This part joins a gripper's right finger to its linear guide and its rack, and moves 29.5 mm outward with them. Datum: x ahead of the wrist's axis, y to the right of the gripper's middle, z down from its top, jaws shut.

- Guide block: its face at z 15 looks down; four M2 threads at x 66.5 ± 6, y 16 ± 6.5.
- Rack: its front face is at x 57. M2 screws at y 18 and 28 and 2 mm dowels at y 14.5 and 32.5, all at z 23.
- Finger root: 6 mm thick, inner face at y 40.5, x 57 to 77, top edge at z 31.5. M2.5 screws at x 61 and 72, z 35.
- Fixed front plate: inner face at x 76, down to z 18, and inside y 27 down to the floor. Fixed floor: z 35, out to y 27.

A plate pushes the finger outward with 23 N at x 152.5, z 52.5. 400 a year, indoors.

Three faces at right angles must agree: guide, rack and finger. Milling them on one block of 6061 keeps them true and the moving mass low.

A 4 mm pad lies on the guide block. Behind it a 7 mm web, from z 15 to 31, carries the rack. It has M2 threads and two pressed dowels that set the mesh. The web leads out to the finger's mount, which starts at y 33.5, outside the fixed floor, and at z 20, under the front plate.

The finger's root sits in a step at y 40.5. The ledge at z 31.5 sets its height, and two M2.5 threads run 7 mm deep.

The web is the weakest place. The 23 N act 92 mm ahead of its middle, which makes 2.1 N m. With a rack hole taken out, its section modulus is 14 × 7² / 6 = 114 mm³, so this moment brings 19 MPa. A counterbore through the web lets in one of the guide's screws from below; the other three pass beside it.

The model, in FreeCAD:

```python
"""Right jaw: the left one, mirrored. Here y points to the left and z up, so the brief's y and z come out negative."""

import FreeCAD as App
import Part
from FreeCAD import Vector

CLEAR = {2: 2.4, 2.5: 2.9, 3: 3.4, 4: 4.5, 5: 5.5, 6: 6.6}
COUNTERBORE = {2: 4.4, 2.5: 5.2, 3: 6.5, 4: 7.5, 5: 9.5, 6: 11}
TIGHT = -0.02
HAND_FRONT = 78
JAW_GUIDE = dict(w=7, h=4.8, waist=5.8, screw=2, head=4.2, sink=2.3, top=8, gap=1.5, block=(21.8, 17), long=30.8, holes=(13, 12), deep=2.5)  # size 7, long blocks
JAW_RAIL_X = 66.5
JAW_RAIL_Z = -7
JAW_BLOCK_Y = 16
PINION_Z = -23
RACK_HEAD = (12, 7)
RACK_SCREWS = (18, 28)
RACK_DOWELS = (14.5, 32.5)
RACK_DOWEL_IN = 4
JAW_X, JAW_Y, JAW_Z, JAW_ROUND, JAW_PAD_T, JAW_WEB_T = (57, 77), (33.5, 46.5), (-38, -20), 9, 4, 7
FINGER_Y = 42.5
FINGER_W = 4
FINGER_ROOT_Z = (-45.5, -31.5)
FINGER_HOLES = [(x, z) for z in (-35, -42) for x in (61, 72)]
UP = Vector(0, 0, 1)
DOWN = Vector(0, 0, -1)
AHEAD = Vector(0, -1, 0)
LEFT = Vector(-1, 0, 0)


def on_z(z, points):
    return [Vector(x, y, z) for x, y in points]


def on_y(y, points):
    return [Vector(x, y, z) for x, z in points]


def on_x(x, points):
    return [Vector(x, y, z) for y, z in points]


def grid(size, centre=(0, 0)):
    return [(centre[0] + sx * size[0] / 2, centre[1] + sy * size[1] / 2) for sx in (-1, 1) for sy in (-1, 1)]


def row(count, pitch, middle=0):
    return [middle + (k - (count - 1) / 2) * pitch for k in range(count)]


def block(x, y, z):
    """A box between the limits x, y and z."""
    return Part.makeBox(abs(x[1] - x[0]), abs(y[1] - y[0]), abs(z[1] - z[0]), Vector(min(x), min(y), min(z)))


def drill(shape, points, way, d, depth):
    """Holes into a face that looks along way."""
    return shape.cut([Part.makeCylinder(d / 2, depth, p, way * -1) for p in points])


JAW_SCREWS = grid(JAW_GUIDE["holes"][::-1], (JAW_RAIL_X, JAW_BLOCK_Y))
JAW_TOP = JAW_RAIL_Z - JAW_GUIDE["top"]


def make_left_jaw():
    rear, pad, web_low = JAW_X[0], JAW_TOP - JAW_PAD_T, 2 * PINION_Z - JAW_TOP
    mount = block(JAW_X, JAW_Y, JAW_Z)
    corner = [
        e for e in mount.Edges
        if abs(e.CenterOfMass.y - JAW_Y[1]) < 1e-4 and abs(e.CenterOfMass.z - JAW_Z[1]) < 1e-4
    ]
    jaw = mount.makeFillet(JAW_ROUND, corner)
    jaw = jaw.cut(block(JAW_X, (FINGER_Y - FINGER_W / 2, JAW_Y[1]), (JAW_Z[0], FINGER_ROOT_Z[1])))
    jaw = jaw.multiFuse([
        block((rear, HAND_FRONT - 3), row(2, 20, JAW_BLOCK_Y), (pad, JAW_TOP)),  # sits on the guide block
        block((rear, rear + JAW_WEB_T), (RACK_HEAD[0], JAW_Y[0] + 3), (web_low, JAW_TOP)),  # carries the rack
    ]).removeSplitter()
    jaw = drill(jaw, on_z(JAW_TOP, JAW_SCREWS), UP, CLEAR[2], JAW_PAD_T)
    jaw = drill(jaw, on_z(web_low, JAW_SCREWS), DOWN, COUNTERBORE[2], pad - web_low)
    jaw = drill(jaw, on_x(rear, [(y, PINION_Z) for y in RACK_SCREWS]), LEFT, 2, JAW_WEB_T)
    jaw = drill(jaw, on_x(rear, [(y, PINION_Z) for y in RACK_DOWELS]), LEFT, 2 + TIGHT, RACK_DOWEL_IN)
    jaw = drill(jaw, on_y(JAW_Y[0], FINGER_HOLES[:2]), AHEAD, 2.5, FINGER_Y - JAW_Y[0])
    return jaw.removeSplitter()


piece = make_left_jaw()

result = piece.mirror(Vector(0, 0, 0), Vector(0, 1, 0))
Part.show(result)
```
